Hot air and oil leave a screw compressor through a G3/4 port, thread 17 mm deep, in a machined face of 40 mm diameter. That face is our datum. A hose end with a G3/4 male thread 13 mm long must connect here, but a casing flange stands in the way. The flange begins 25 mm to one side of the port's axis and reaches 49 mm out beyond the datum, so no spanner can swing near the port. The head of one of its M10 screws comes within 17.3 mm of the port's axis, between 21 and 37 mm beyond the datum.

Design the piece that goes between. The passage before it is 16 mm in diameter and should not be throttled. Pressure is 16 bar, temperature about 95 °C, and the compressor shakes on rubber mounts. The joint is made up with thread sealant. We need 600 a year.

The spanner flats have to lie beyond the flange, so the piece is long: 78 mm from the port's face. A plain 32 mm neck passes the flange and clears its screw head by 1.3 mm, so it can't be thicker there, and the 36 mm hexagon is full from 56 mm on, 7 mm clear of the flange's edge.

I turn it from hexagon bar in free-cutting steel 11SMnPb30, so the flats need no milling, and zinc plate it. Steel also stands the shaking at the thread root.

The male G3/4 end is 16 mm long and fits the 17 mm thread. A 3 mm relief of 23.8 mm diameter lets the shoulder seat on the face. The 17 mm bore is wider than the passage before it and leaves 3.4 mm of wall at the relief. The outer end has G3/4, 17 mm deep, for the 13 mm hose thread, with 4.8 mm of wall under the flats.

The part in build123d (millimetres):

```python
"""Discharge adaptor."""

import math
from typing import NamedTuple
from build123d import *

Z = Vector(0, 0, 1)
ORIGIN = (0, 0, 0)
CUT = Mode.SUBTRACT
G18, G14, G12, G34 = 9.73, 13.16, 20.96, 26.44  # ISO 228 pipe threads; those without a bonded seal are made up with thread sealant
NPT34, UNF34 = 26.67, 19.05  # 3/4 NPT and 3/4-16 UNF, not used in this part
PITCH = {G18: 0.907, G14: 1.337, G12: 1.814, G34: 1.814, NPT34: 1.814, UNF34: 1.588,
         4: 0.7, 5: 0.8, 6: 1, 8: 1.25, 10: 1.5, 12: 1.75, 16: 1.5, 20: 1.5, 25: 1.5, 30: 1.5, 32: 1.5, 36: 1.5}
TAP_DRILL = {G18: 8.8, G14: 11.8, G12: 19.1, G34: 24.6, UNF34: 17.5, 5: 4.2, 6: 5, 8: 6.8, 10: 8.5, 12: 10.2, 30: 28.5, 36: 34.5}
PORT_THREAD = 17
ADAPTOR_L, ADAPTOR_NECK, ADAPTOR_HEX, ADAPTOR_HEX_L = 78, 32, 36, 22  # its hexagon stands clear of the flanges, where a spanner can swing
STUD_L = 13


def at(point, way=Z, x=None):
    """A place at point whose z points along way."""
    return Location(Plane(origin=point, x_dir=x, z_dir=way))


def facing(point, way, x=None):
    """A sketch plane at point whose normal is way."""
    return Plane(origin=point, x_dir=x, z_dir=way)


def rod(d, start, way, length, mode=Mode.ADD):
    with Locations(at(start, way)):
        Cylinder(d / 2, length, align=(Align.CENTER, Align.CENTER, Align.MIN), mode=mode)


def bore(d, start, way, length):
    rod(d, start, way, length, CUT)


class Drilling(NamedTuple):
    """Like holes that run from their places along -z; depth is that of the full diameter."""
    places: list
    d: float
    depth: float
    thread: float = 0
    thread_depth: float = 0
    point: float = 140
    reamed: bool = False

    @property
    def tip(self):
        return self.depth + self.d / 2 / math.tan(math.radians(self.point / 2))


def tapping(places, thread, depth, drilled=None, point=140):
    return Drilling(places, TAP_DRILL[thread], drilled or depth + math.ceil(2.5 * PITCH[thread]), thread, depth, point)


def holes(table):
    for hole in table:
        mouth = [(hole.d / 2, -hole.thread_depth), (hole.thread / 2, -hole.thread_depth), (hole.thread / 2, 0)] if hole.thread else [(hole.d / 2, 0)]
        with BuildPart(mode=Mode.PRIVATE) as room:
            turned([(0, 0), (0, -hole.tip), (hole.d / 2, -hole.depth), *mouth])
        add([place * room.part for place in hole.places], mode=CUT)


def turned(points, start=ORIGIN, way=Z, mode=Mode.ADD):
    """A profile of (radius, height) revolved about way."""
    radial = facing(start, way).x_dir
    with BuildSketch(facing(start, radial.cross(way), radial)) as profile:
        Polygon(*points, align=None)
    revolve(profile.sketch.faces(), Axis(start, way), mode=mode)


def sleeve(outside, inside, z0, z1, mode=Mode.ADD):
    turned([(inside / 2, z0), (outside / 2, z0), (outside / 2, z1), (inside / 2, z1)], mode=mode)


ADAPTOR_STUD = [(G34 / 2 - 1.5, -STUD_L - 3), (G34 / 2, -STUD_L - 1.5), (G34 / 2, 0), (ADAPTOR_NECK / 2, 0),
                (ADAPTOR_NECK / 2, ADAPTOR_L - ADAPTOR_HEX_L - 3), (21, ADAPTOR_L - ADAPTOR_HEX_L)]
ADAPTOR_MOUTH, ADAPTOR_BORE = [(17.5, ADAPTOR_L), (21, ADAPTOR_L - 2)], 17
ADAPTOR_RELIEF = (23.8, -3, 0)  # diameter, from, to
ADAPTOR_PORT = tapping([Pos(0, 0, ADAPTOR_L)], G34, PORT_THREAD)

with BuildPart() as part:
    turned([(0, ADAPTOR_STUD[0][1]), *ADAPTOR_STUD, *ADAPTOR_MOUTH[::-1], (0, ADAPTOR_L)])
    with BuildSketch():
        RegularPolygon(ADAPTOR_HEX / 2, 6, major_radius=False)
    extrude(amount=ADAPTOR_L, both=True, mode=Mode.INTERSECT)
    sleeve(G34 + 1, *ADAPTOR_RELIEF, CUT)
    bore(ADAPTOR_BORE, Z * ADAPTOR_L, -Z, 2 * ADAPTOR_L)
    holes([ADAPTOR_PORT])

result = part.part
```
